- Stops spray that gets into a drone's hollow arm from reaching the electronics in the body.
- It sits in the mouth of a round tube with a 32.6 mm bore. The tube's axis is the datum.
- Three leads pass through it, all 8 mm from the axis: two of 4.2 mm at 30° and 150° above the horizontal, and one of 3 mm straight up at 90°.
- The leads already carry their plugs, the largest 21 × 10.4 mm, and must be replaceable without cutting them.
- It is fitted and removed by hand, from inside the body.
- No load but vibration and light splashing; farm chemicals may reach it.
- 1,600 a year.

No plug will pass through a hole that seals on its lead, so the bung has to open sideways. Each of the three holes has a slit, 0.5 mm wide, that runs out to the rim. The leads are pressed in through the slits, and the bung is then pushed into the tube.

The tube does the sealing. The bung is 34.4 mm across when free and goes into a 32.6 mm bore. Its rim shortens by π × 1.8 = 5.7 mm, while the three slits together take only 1.5 mm, so they close and the foam grips the leads. The holes are cut to the leads' own diameters.

Closed-cell foam soaks up no water and is soft enough to push in with two fingers. At 10 mm thick it can be cut from sheet on a steel-rule die, a cheap tool that makes outline, holes and slits in one stroke. A single rule cuts each slit, so it comes out as a plain cut with no width, not 0.5 mm wide as drawn. The foam parts to let the leads in all the same, and there is no gap left to close.

The part in FreeCAD (millimetres):

```python
"""Arm bung. Closed-cell foam, drawn free. Its slits take the leads with their plugs on; pushed into the inner tube's mouth, it closes them and shuts the wet arm off from the body."""

import FreeCAD as App
import Part
from FreeCAD import Vector

INNER_D = 35
INNER_WALL = 1.2
LANE_R, LANES = 8, ((30, 4.2), (150, 4.2), (90, 3))  # angle round the tube's axis and diameter of each lead in an arm
BUNG_T, BUNG_SQUEEZE, BUNG_SLIT = 10, 0.9, 0.5
ORIGIN, Z = Vector(0, 0, 0), Vector(0, 0, 1)

bung = Part.makeCylinder(INNER_D / 2 - INNER_WALL + BUNG_SQUEEZE, BUNG_T)
bung.rotate(ORIGIN, Z, LANES[0][0])  # the cylinder's seam falls in the first slit
for angle, d in LANES:
    hole = Part.makeCylinder(d / 2, BUNG_T, Vector(LANE_R, 0, 0))
    slit = Part.makeBox(INNER_D, BUNG_SLIT, BUNG_T, Vector(LANE_R, -BUNG_SLIT / 2, 0))
    bung = bung.cut(hole.fuse(slit).rotated(ORIGIN, Z, angle))

result = bung.removeSplitter()
Part.show(result)
```
